Two hinges at the end of a robot's boom each need a pin, 20 a year in all. Both pass through a pair of 4 mm plates with 16 mm holes, whose outer faces are 58 mm apart; between the plates one pin carries a bushed boom tip 42 mm wide and the other an actuator's eye 20 mm wide, each with a 16 mm bore. The eye brings up to 5.3 kN, the joints swing slowly in dust and rain, and a technician must be able to take either pin out with a hex key.

The eye's pin sees the worse bending: 5.3 kN / 2 × (27 − 5) mm = 58 N m, taken between the plates' middles. A 16 mm section has 398 mm³, so the stress is 146 MPa. 42CrMo4 carries that easily, and the same pin serves the boom's tip.

It is a plain turned bar without a head, so it can leave on either side.

- **Diameter:** 15.95 mm, a sliding fit in the 16 mm bores.
- **Length:** 58.4 mm, 0.2 mm proud of each plate. A washer screwed to each end then clamps the pin and not the plates, and the joint stays free.
- **Ends:** an M8 thread 15 mm deep in both, with 0.5 mm chamfers for entry. The drilled holes stop short of each other, so the middle, where the bending peaks, stays solid.

The part in CadQuery (millimetres):

```python
"""Mast pin."""

import math
import cadquery as cq

SLIP = 0.05
LINK_PIN_D = 16
MAST = 50
MAST_LUG_T = 4
PITCH = {3: 0.5, 4: 0.7, 5: 0.8, 6: 1, 8: 1.25, 10: 1.5, 12: 1.75}


def tap(d, depth, top):
    """Blind tapped holes, drilled three pitches past the thread."""
    drill_r = round(d - PITCH[d], 1) / 2
    thread_end = top - depth
    drill_end = thread_end - 3 * PITCH[d]
    tip = drill_end - drill_r / math.tan(math.radians(59))
    return (
        cq.Workplane("XZ")
        .polyline([
            (0, top),
            (d / 2, top),
            (d / 2, thread_end),
            (drill_r, thread_end),
            (drill_r, drill_end),
            (0, tip),
        ])
        .close()
        .revolve(360, (0, 0, 0), (0, 1, 0))
    )


SIDE_PLAY = 0.2  # at each face

half = MAST / 2 + MAST_LUG_T + SIDE_PLAY
hole = tap(8, 15, half)

result = (
    cq.Workplane("XY")
    .cylinder(2 * half, (LINK_PIN_D - SLIP) / 2)
    .faces("|Z")
    .edges()
    .chamfer(0.5)
    .cut(hole)
    .cut(hole.mirror("XY"))
)
```
